In a laser cabinet a 58 kg water chiller is pushed in by hand from the front, sliding on two flat bars of 25 x 16 mm that hold it 16 mm above the 4.76 mm steel floor. Something must stop its back 735 mm behind the cabinet's front and also keep warm air from returning through the gap beneath it: the chiller is 440 mm wide and blows into a sheet duct, 427 mm wide inside, whose open side begins 737 mm back. Allow for a 500 N shove, and for 100 cabinets a year.

One bar across the cabinet floor does both jobs. It lies right behind the chiller's place and stands 25 mm high. That closes the 16 mm gap and leaves 9 mm to catch the chiller's lower rear edge.

Its length is 424 mm, so it fits between the duct's walls with 1.5 mm at each end. Little air gets past, and the duct can still be drawn off to the rear.

The section is the same 25 x 16 mm flat bar that the chiller slides on, set on edge. The shop then stocks one bar and only saws it to length; nothing is drilled.

S235 welds straight to the steel floor. The 500 N shove, spread along the bar at no more than 25 mm above the floor, tips it with 12.5 N m at most, which short welds hold easily.

The part in build123d (millimetres):

```python
"""Chiller stop."""

from build123d import *

def cutters(holes):
    return [place * tool for group in holes for tool in [group.cutter()] for place in group.places]


def machine(holes):
    """Cuts the holes from the part that is being built."""
    add(cutters(holes), mode=Mode.SUBTRACT, clean=False)


def rectangle_flat(x, y, r=0):
    with BuildSketch() as flat:
        with Locations((sum(x) / 2, sum(y) / 2)):
            RectangleRounded(x[1] - x[0], y[1] - y[0], r) if r else Rectangle(x[1] - x[0], y[1] - y[0])
    return flat.sketch


def centred_flat(size, r=0):
    return rectangle_flat((-size[0] / 2, size[0] / 2), (-size[1] / 2, size[1] / 2), r)


RUNNER = (25, 16)
CHILLER_STOP = 424
flat = centred_flat((CHILLER_STOP, RUNNER[1]))
t = RUNNER[0]
holes = ()

with BuildPart() as part:
    extrude(flat, amount=t, dir=(0, 0, 1))
    if holes:
        machine(holes)

result = part.part
```
